A gas torch is steered by a driven wheel that surrounds it and rolls along the edge of a steel template. That wheel is the part wanted, at 300 a year.

Heights are from the lower face of the spindle that drives it.

- The rolling diameter is 24 mm; templates are cut to suit.
- Templates lie with their underside at -14 mm and are up to 12 mm thick. Cover a few millimetres below them.
- The spindle has a 22 mm socket, 9 mm deep, with a radial M4 set screw at +3 mm. The part must come out for replacement.
- The torch, 17 mm in diameter, slides up and down through the middle without touching. From 10 mm up it widens.
- Magnetic flux passes from spindle to template through the part and pulls it on with up to 25 N.
- Drive torque reaches 4 N m if it jams.
- Scale, spatter and heat from the cut close below.

It has to conduct flux, grip a steel edge and survive scale. Soft free-cutting steel does the first and turns easily. The rolling face is case-hardened 0.3 mm deep to 56 HRC, so the skin resists wear while the core stays magnetically soft.

The 24 mm face is 18 mm long. It covers a 12 mm template with 4 mm below and 2 mm above. The bore is 18 mm, 0.5 mm clear of the torch all round, and leaves a 3 mm wall for the flux.

A spigot of 21.9 mm, 8.5 mm long, enters the spindle's socket and ends below the torch's wider part. The set screw bears on a flat 0.55 mm deep. The flat stops the roller from turning on the spindle, and any burr stays below the spigot's surface, so a worn roller still pulls out. At 11 mm radius, 4 N m is 364 N on that screw.

The part in CadQuery (millimetres):

```python
"""Roller. The spindle's lower face, the brief's zero for heights, lies at z = 75 here."""

import cadquery as cq

EDGE = 0.4
SHOULDER_EDGE = 0.35
ROLLER_D = 24
SPINDLE_LOW_Z = 75
ROLLER_BORE = 18
ROLLER_SPIGOT_D = 22
ROLLER_LOW_Z = 57
ROLLER_TOP_Z = 83.5
ROLLER_SCREW_Z = 78
SCREW_FLAT_W = 4.4
ROLLER_FLAT = ROLLER_SPIGOT_D / 2 - 0.6

# Roller body, with its shoulder edge chamfered
roller = (
    cq.Workplane("XY", origin=(0, 0, ROLLER_LOW_Z))
    .circle(ROLLER_D / 2)
    .extrude(SPINDLE_LOW_Z - ROLLER_LOW_Z)
    .faces(">Z")
    .edges()
    .chamfer(SHOULDER_EDGE)
)

# Spigot and through bore, with the open edges chamfered
roller = (
    roller.faces(">Z")
    .workplane()
    .circle((ROLLER_SPIGOT_D - 0.1) / 2)
    .extrude(ROLLER_TOP_Z - SPINDLE_LOW_Z)
    .faces(">Z")
    .workplane()
    .hole(ROLLER_BORE)
    .faces("<Z or >Z")
    .edges()
    .chamfer(EDGE)
)

# Flat for the screw
screw_flat = (
    cq.Workplane("XY")
    .box(ROLLER_D - ROLLER_FLAT, 20, SCREW_FLAT_W, centered=(False, True, True))
    .translate((ROLLER_FLAT, 0, ROLLER_SCREW_Z))
)

result = roller.cut(screw_flat)
```
